This is the load platform of a small four-wheel robot base for school labs. Positions are from its centre, X along and Y across.

- Carries 147 N about the middle, sagging less than 3 mm.
- Four motor brackets bolt underneath with M3 screws at X ±106.5 and ±136.5, Y ±36 and ±60.
- Users fix boards with M3 screws, without drilling; one hole spacing is 65 to 125 mm, in steps of 10 mm, and the other at least 35 mm less.
- Driver leads with four plugs, each 11 x 8 x 6 mm, pass down through the middle.
- Two connector blocks, 20 mm along X by 24 mm, are stuck underneath at X ±86, Y 0, and need unbroken surface.
- The wheels lie at X 91.5 to 151.5 and Y 89 to 120 in each corner, and should be visible from above.
- At most 360 x 280 mm and 500 g. Indoor use, much handled.
- 2,000 a year.

At 2,000 a year a flat plate cut by laser needs no tool, and its many openings cost only cutting time. I take 3 mm aluminium 5052, clear anodised against handling.

The load on the centre line spans 213 mm between the inner bolts: 147 x 213 / 4 = 7,800 N mm. The metal left there is 111 mm wide, so it sees about 47 MPa. Even with the narrowest width taken throughout, the sag is under 2 mm. In 2 mm sheet the same sum gives over 5 mm.

Sixteen slots, 3.5 mm wide, form four squares 10 mm apart. Opposite slots lie 65 to 125 mm apart in steps of 10 mm, which covers the boards. The 40 mm centre hole passes the plugs. The strips at X ±86 stay uncut for the connectors.

The plate is 325 x 230 mm, but its ends narrow to 156 mm, so the wheels show. All corners have a 4 mm radius, including the inner ones, where a sharp corner would concentrate stress.

The part in FreeCAD (millimetres):

```python
"""Deck."""

import FreeCAD as App
import Part
from FreeCAD import Vector
from math import cos, radians, sin


def polar(r, angle, about=(0, 0)):
    return about[0] + r * cos(radians(angle)), about[1] + r * sin(radians(angle))


DECK_L, DECK_W, DECK_T = 325, 230, 3
DECK_END_W, DECK_MID_L, DECK_R = 156, 163, 4
CENTRE_HOLE = 40
SLOT_W = 3.5
SQUARE_FIRST, SQUARE_PITCH, SQUARE_SLOT_L, SQUARES = 32.5, 10, 45, 4
SIDE_SLOT_PITCH, SIDE_SLOT_Y, SIDE_SLOT_L = 40, 93.5, 25.5
END_SLOT_X, END_SLOT_L = (122, 143), 45.5
END_HOLE_X, END_HOLE_Y = (132, 152), (10.5, 21)
M3_CLEAR = 3.4
WHEELBASE = 243
BOLT_PITCH, BOLT_Y, SPARE_Y = 30, (36, 60), (48, 73)
BIG_HOLE, BIG_HOLE_PITCH, BIG_HOLE_Y = 4.5, 42.5, (55.5, 66)
SIGNS = (-1, 1)


def mirrored(xs, ys):
    return [(i * x, j * y) for i in SIGNS for j in SIGNS for x in xs for y in ys]


def either_side(pitch):
    return [WHEELBASE / 2 + s * pitch / 2 for s in SIGNS]


DECK_SLOTS = [
    *[(polar(SQUARE_FIRST + k * SQUARE_PITCH, a), SQUARE_SLOT_L + 2 * k * SQUARE_PITCH, a + 90) for a in (0, 90, 180, 270) for k in range(SQUARES)],
    *[((k * SIDE_SLOT_PITCH, s * SIDE_SLOT_Y), SIDE_SLOT_L, 90) for s in SIGNS for k in (-1, 0, 1)],
    *[((s * x, 0), END_SLOT_L, 90) for s in SIGNS for x in END_SLOT_X],
]
DECK_HOLES = [
    *[(at, M3_CLEAR) for at in mirrored(either_side(BOLT_PITCH), BOLT_Y + SPARE_Y) + mirrored(END_HOLE_X, END_HOLE_Y)],
    *[(at, BIG_HOLE) for at in mirrored(either_side(BIG_HOLE_PITCH), BIG_HOLE_Y)],
    ((0, 0), CENTRE_HOLE),
]


def plate(length, width):
    return Part.makeBox(length, width, DECK_T, Vector(-length / 2, -width / 2, 0))


def slot(at, length, direction):
    r = SLOT_W / 2
    h = length / 2 - r
    wire = Part.Wire([
        Part.LineSegment(Vector(-h, -r, 0), Vector(h, -r, 0)).toShape(),
        Part.Arc(Vector(h, -r, 0), Vector(h + r, 0, 0), Vector(h, r, 0)).toShape(),
        Part.LineSegment(Vector(h, r, 0), Vector(-h, r, 0)).toShape(),
        Part.Arc(Vector(-h, r, 0), Vector(-h - r, 0, 0), Vector(-h, -r, 0)).toShape(),
    ])
    cutter = Part.Face(wire).extrude(Vector(0, 0, DECK_T + 2))
    cutter.Placement = App.Placement(Vector(at[0], at[1], -1), App.Rotation(Vector(0, 0, 1), direction))
    return cutter


def hole(at, d):
    return Part.makeCylinder(d / 2, DECK_T + 2, Vector(at[0], at[1], -1))


deck = plate(DECK_L, DECK_END_W).fuse(plate(DECK_MID_L, DECK_W)).removeSplitter()
corners = [e for e in deck.Edges if e.BoundBox.ZLength > DECK_T / 2]
deck = deck.makeFillet(DECK_R, corners)
deck = deck.cut([slot(*s) for s in DECK_SLOTS] + [hole(*h) for h in DECK_HOLES])

result = deck
Part.show(result)
```
